Two of these pieces hold the root of each drone arm, one above the tube and one below.

- Datum: tube axis, x outboard, origin midway between the bolt pairs.
- Tube: carbon, 40 x 37 mm, with a 4.1 mm hole on top at x = -30 for an M4 screw that stops it turning.
- Plates: flat, 28 mm above and below the axis, with 4.5 mm holes at x = ±30, y = ±26. The upper one has another at x = -30, y = 0, through which the tube's screw goes in. Long M4 bolts pass through everything.
- Load: 216 N upward on the arm, 740 mm outboard of x = 30, so 160 N m. The plates should share it as a couple.
- Inside a closed body; mass counts.
- 12,000 a year, all alike if possible.

The moment arrives as a couple on two seats: 160 N m / 60 mm = 2.7 kN, with the lift added on the outer one. At 12,000 a year a die-casting in A380 suits the curved seats and thin webs.

Each half has two saddles 12 mm wide, with 3.5 mm of wall round the tube. It stops 0.5 mm short of the tube's axis, so the bolts close on the tube and not on the other half.

Webs 3 mm thick join the saddles. They are 12.5 mm high in the middle and rise to the saddles, which saves metal. One web has a tooth 12 mm wide, the other a notch with 0.15 mm of play each side. Turned over, a second casting meshes with the first. The teeth stop the halves sliding along each other, so both plates share the moment, and one die makes both halves.

Bolt holes are cored from both ends with 2° of draft. The inboard crown has a boss tapped M4 for the tube's screw.

CAD program (build123d, mm):

```python
"""Root clamp."""

from functools import cache
from math import radians, tan
from build123d import *

TUBE_D = 40
TUBE_R = TUBE_D / 2
CAST_DRAFT = 1.5
M4_CLEAR = 4.5
CLAMP_HEIGHT, CLAMP_GAP, CLAMP_WIDTH, CLAMP_WALL, CLAMP_BOLT_Y = 28, 0.5, 12, 3.5, 26
CLAMP_R, CLAMP_WEB, CLAMP_TOOTH = (100, 160), 3, (12, 6.5)  # saddles along each arm, and the toothed webs between them
ADD, CUT, KEEP = Mode.ADD, Mode.SUBTRACT, Mode.INTERSECT


def corners(x0, x1, y0, y1):
    return [(x0, y0), (x1, y0), (x1, y1), (x0, y1)]


def level(z, down=False):
    return Plane((0, 0, z), (1, 0, 0), (0, 0, -1 if down else 1))


def outline(points, plane=Plane.XY, corner=0):
    """A polygon with rounded corners, as a sketch."""
    turn = sum(a[0] * b[1] - a[1] * b[0] for a, b in zip(points, points[1:] + points[:1]))
    with BuildSketch(plane) as sketch:
        Polygon(*(points if turn > 0 else points[::-1]), align=None)
        if corner:
            fillet(sketch.vertices(), corner)
    return sketch.sketch


def prism(points, plane, height, draft=0, corner=0, both=False, mode=ADD):
    """Extrudes a polygon along the plane's normal; with draft it narrows as it goes."""
    if height < 0:
        plane, points = Plane(plane.origin, plane.x_dir, -plane.z_dir), [(x, -y) for x, y in points]
    extrude(outline(points, plane, corner), abs(height), taper=draft, both=both, mode=mode)


def rod(d, start, end, draft=0, mode=ADD):
    """A round boss or hole between two points; with draft it narrows toward the second."""
    way = Vector(end) - Vector(start)
    plane, tip = Plane(start, z_dir=way), d / 2 - way.length * tan(radians(draft))
    add(Solid.make_cone(d / 2, tip, way.length, plane) if draft else Solid.make_cylinder(d / 2, way.length, plane), mode=mode)


def bore(d, start, end, draft=0):
    rod(d, start, end, draft, CUT)


def pitched(angle):
    return tan(radians(angle))


SADDLE_AT = (CLAMP_R[1] - CLAMP_R[0]) / 2


@cache
def root_clamp_casting():
    height, outer, (tooth, high) = CLAMP_HEIGHT - CLAMP_GAP, TUBE_R + CLAMP_WALL, CLAMP_TOOTH
    with BuildPart() as saddle:
        rod(2 * outer, (-CLAMP_WIDTH, 0, 0), (CLAMP_WIDTH, 0, 0))
        prism(corners(-CLAMP_WIDTH / 2, CLAMP_WIDTH / 2, -30, 30), level(CLAMP_GAP), height, CAST_DRAFT, mode=KEEP)
        prism(corners(-2.2, 2.2, -CLAMP_BOLT_Y, CLAMP_BOLT_Y), level(CLAMP_GAP), height, CAST_DRAFT)
        for y in (-CLAMP_BOLT_Y, CLAMP_BOLT_Y):
            rod(CLAMP_WIDTH - 1, (0, y, CLAMP_GAP), (0, y, CLAMP_HEIGHT), CAST_DRAFT)
    with BuildPart() as clamp:
        for y in (-CLAMP_BOLT_Y, CLAMP_BOLT_Y):
            prism(corners(-SADDLE_AT, SADDLE_AT, y - CLAMP_WEB / 2, y + CLAMP_WEB / 2), level(CLAMP_GAP), height, 1)
        prism([(0, 2 * high), (SADDLE_AT - 6, CLAMP_HEIGHT), (6 - SADDLE_AT, CLAMP_HEIGHT)], Plane.XZ, TUBE_D, both=True, mode=CUT)
        # The tooth of each half enters the notch of the other, and carries the arm's moment from plate to plate
        prism(corners(-tooth / 2, tooth / 2, CLAMP_BOLT_Y - CLAMP_WEB / 2, CLAMP_BOLT_Y + CLAMP_WEB / 2), level(CLAMP_GAP), -high, 1)
        prism(corners(-tooth / 2 - 0.15, tooth / 2 + 0.15, -CLAMP_BOLT_Y - CLAMP_WEB, CLAMP_WEB - CLAMP_BOLT_Y), level(CLAMP_GAP), high, 1, mode=CUT)
        with Locations((SADDLE_AT, 0), (-SADDLE_AT, 0)):
            add(saddle.part)
        rod(CLAMP_WIDTH - 1, (-SADDLE_AT, 0, CLAMP_GAP), (-SADDLE_AT, 0, CLAMP_HEIGHT), CAST_DRAFT)
        bore(TUBE_D, (-2 * SADDLE_AT, 0, 0), (2 * SADDLE_AT, 0, 0))
        for x in (-SADDLE_AT, SADDLE_AT):
            for y in (-CLAMP_BOLT_Y, CLAMP_BOLT_Y):  # cored from both ends
                for z in (CLAMP_GAP, CLAMP_HEIGHT):
                    bore(M4_CLEAR + height * pitched(2), (x, y, z), (x, y, CLAMP_GAP + height / 2), 2)
    return clamp.part


with BuildPart() as clamp:
    add(root_clamp_casting())
    with Locations((-SADDLE_AT, 0)):
        Hole(4 / 2)

result = clamp.part
```
